- This piece turns with a robot's swivel and strikes a rubber buffer at either end of travel.
- Datum: swivel axis, and the underside of a reducer flange; depths run down from it. Angles run from the dog's middle.
- Flange: M10 screws pass it at ±15°, two hard 10 mm dowels stand 22 mm out of it at ±5°, all at radius 114 mm.
- The reducer's body fills everything inside radius 99.5 mm.
- Buffers: radii 102 to 136 mm, depths 25 to 51 mm. A fixed lug lies opposite the dog at zero. Each buffer ends 68° from the lug's middle and must be met at 91° of swivel.
- Trough floor at depth 51 mm.
- On assembly the dog is lowered past a seal lip of radius 140 mm.
- Blow: 28 kN, tangential.
- 300 a year.

The angles fix the width: 180 - 91 - 68 leaves 21° each side of the middle. Radially I match the buffers, 102 to 136 mm, which clears the reducer and passes the seal lip by 4 mm. A height of 48 mm leaves 3 mm over the trough floor and overlaps the buffer by 23 mm.

The blow goes into the dowels: 28,000 N on two 10 mm pins is 178 MPa of shear on average. Both pins must carry, so both holes are round, 10.03 mm, and reamed in one set-up; a slot would leave one pin idle. The force acts about 36 mm below the flange and pries with 1,010 N m. The two M10 screws resist that, with their heads sunk 13 mm and 35 mm of steel beneath.

A 2 mm chamfer round the lower end leads the dog past the lip. It is milled from C45 flat bar and zinc-plated.

The model, in FreeCAD:

```python
"""Stop dog, drawn upside down: z = 0 is the flange's underside, +z runs down in the robot, and the dog's middle lies at 180 degrees."""

import math
import FreeCAD as App
import Part
from FreeCAD import Vector

DOWEL_PLAY = 0.03
CLEARANCE = 11
SPOT_FACE = 18


def polar(radius, angle):
    return radius * math.cos(math.radians(angle)), radius * math.sin(math.radians(angle))


def ring(d, count, start=0):
    return [polar(d / 2, start + k * 360 / count) for k in range(count)]


def sector(inner, outer, start, end, radius, height):
    """A piece of a ring between two angles, with round corners."""
    body = Part.makeCylinder(outer, height, Vector(0, 0, 0), Vector(0, 0, 1), end - start)
    body.rotate(Vector(0, 0, 0), Vector(0, 0, 1), start)
    body = body.cut(Part.makeCylinder(inner, height))
    corners = [e for e in body.Edges if e.BoundBox.ZLength > height / 2]
    return body.makeFillet(radius, corners)


CASE_PCD = 228
CASE_SCREWS = 12
STOP_IN = 102
STOP_OUT = 136
DOG_ANGLE = 21
DOG_T, DOG_GRIP, DOG_LEAD = 48, 35, 2  # the lead-in guides it past the seal's lip
DOG_DOWELS = [polar(CASE_PCD / 2, 180 + a) for a in (-5, 5)]
DOG_DOWEL = 10
DOG_DOWEL_SUNK = 22
DOG_SCREWS = ring(CASE_PCD, CASE_SCREWS, 15)[5:7]


def counterbored(points, grip, top):
    """In a piece that stands on z = 0, which here takes the place of the tapped face."""
    solids = []
    for x, y in points:
        solids.append(Part.makeCylinder(SPOT_FACE / 2, top - grip + 1, Vector(x, y, grip)))
        solids.append(Part.makeCylinder(CLEARANCE / 2, grip + 1.5, Vector(x, y, -0.5)))
    return solids


def reamed(points, d, depth):
    """Blind dowel holes, up from z = 0, with the drill's deeper core and tip."""
    core = round(d - 0.2, 1) / 2
    deep = depth + 1.5
    tip = core * math.tan(math.radians(20))
    solids = []
    for x, y in points:
        solids.append(Part.makeCylinder(d / 2, depth + 1, Vector(x, y, -1)))
        solids.append(Part.makeCylinder(core, deep, Vector(x, y, 0)))
        solids.append(Part.makeCone(core, 0, tip, Vector(x, y, deep)))
    return solids


dog = sector(STOP_IN, STOP_OUT, 180 - DOG_ANGLE, 180 + DOG_ANGLE, 3, DOG_T)
dog = dog.makeChamfer(DOG_LEAD, [e for e in dog.Edges if e.CenterOfMass.z > DOG_T - 0.01])
dog = dog.cut(counterbored(DOG_SCREWS, DOG_GRIP, DOG_T))
dog = dog.cut(reamed(DOG_DOWELS, DOG_DOWEL + DOWEL_PLAY, DOG_DOWEL_SUNK + 0.5))

result = dog
Part.show(result)
```
